A steel case slides into a steel bay with about 0.6 mm of air between them. We need a springy contact that bridges this gap against radio noise, on the case's top and floor.

It is held by the case wall alone, 1 mm thick. The wall has two parallel slots, each 1.2 mm wide and 42.75 mm long, with a land of 8.35 mm between them. Inside the top, an insulating film 0.4 mm thick is stuck to the wall with transfer tape and covers both slots; the floor is bare there. The datum is the wall's outer face, midway between the slots. The contact must reach at least 1.5 mm above that face when free and lie down to the gap as the unit slides in along the slots' short direction. It carries no supply current. Fitting is by hand without tools. There are two in each unit, so 200,000 a year.

The contact has to give way by 1.4 mm and spring back, so it is an arch of 0.05 mm hard stainless 301, stamped and formed from strip. It stands 2 mm proud with a broad, rounded crown that rides over the bay's edge.

Its legs go down through both slots, close against the land, and turn outward under the wall. Each hook reaches about 1 mm beyond its slot, which holds the strip without rivets or solder; pinching the arch lets it snap in. That holds for the floor. Under the top the film blocks the hooks, so there the strip must go in before the film. The film's tape must also be left off from its front edge to 8 mm behind the slots' middle line: the hooks reach 6.4 mm from that line, and 7.2 mm when the arch is pressed flat, and tape would stop them sliding.

Pressed flat, the arch spreads by up to 0.8 mm on each side, and the slots have 1.15 mm free for that. Slits of 0.5 mm on a 4.75 mm pitch divide it into nine fingers, so each follows the bay's wall separately. A 0.8 mm spine along the crown keeps them one piece. The length is 42.25 mm, 0.5 mm less than the slots.

The part in FreeCAD (millimetres):

```python
"""Long finger strip. An arch astride the land between two slots in the wall, z = 0."""

import math

import FreeCAD as App
import Part
from FreeCAD import Vector

T = 1
FINGER_T, FINGER_R, FINGER_H, FINGER_SPAN, FINGER_PITCH, FINGER_SLIT = 0.05, 0.2, 2, 8.4, 4.75, 0.5
FINGER_CROWN, FINGER_CROWN_R, FINGER_SPINE = 4.2, 4.2, 0.8
LONG_FINGERS = 9
FINGER_HOOK = 2.2


def tangent_arc(start, way, end):
    """Arc from start to end that leaves start along the unit vector way."""
    chord = end - start
    along = Vector(chord).normalize()
    lean = way + along
    middle = start + lean * (chord.Length / 2 / lean.dot(along))
    return Part.Arc(start, middle, end).toShape()


def folded(corners, t, radii, width):
    """Sheet folded along a middle line, with inside radii."""
    points = [Vector(x, width / 2, z) for x, z in corners]
    ways = [(b - a).normalize() for a, b in zip(points, points[1:])]
    bends = [(r + t / 2) * math.tan(v.getAngle(w) / 2) for r, v, w in zip(radii, ways, ways[1:])]
    trims = [0, *bends, 0]

    # the flats between the bends, out along one skin and back along the other
    out, back = [], []
    for a, b, way, start, end in zip(points, points[1:], ways, trims, trims[1:]):
        a, b = a + way * start, b - way * end
        skin = Vector(-way.z, 0, way.x) * (t / 2)
        out.append((a + skin, b + skin))
        back = [(b - skin, a - skin), *back]

    edges = []
    for side, other in ((out, back), (back, out)):
        for (a, b), (c, _) in zip(side, side[1:]):
            edges.append(Part.LineSegment(a, b).toShape())
            edges.append(tangent_arc(b, (b - a).normalize(), c))
        a, b = side[-1]
        edges.append(Part.LineSegment(a, b).toShape())
        edges.append(Part.LineSegment(b, other[0][0]).toShape())
    return Part.Face(Part.Wire(edges)).extrude(Vector(0, -width, 0))


fingers = LONG_FINGERS

top, leg, hook = FINGER_H - FINGER_T / 2, FINGER_SPAN / 2, -T - FINGER_T / 2
half = [(FINGER_CROWN / 2, top), (leg, FINGER_T / 2), (leg, hook), (leg + FINGER_HOOK, hook)]
radii = [FINGER_CROWN_R, FINGER_R, FINGER_R]
length = fingers * FINGER_PITCH - FINGER_SLIT
strip = folded([(-u, z) for u, z in reversed(half)] + half, FINGER_T, radii[::-1] + radii, length)

# slits leave a spine along the crown
slit_length = FINGER_SPAN - FINGER_SPINE / 2
slits = []
for i in range(fingers - 1):
    y = (i - (fingers - 2) / 2) * FINGER_PITCH - FINGER_SLIT / 2
    for x in (-FINGER_SPINE / 2 - slit_length, FINGER_SPINE / 2):
        slits.append(Part.makeBox(slit_length, FINGER_SLIT, 3 * T + FINGER_H, Vector(x, y, -2 * T)))

result = strip.cut(Part.makeCompound(slits))
Part.show(result)
```
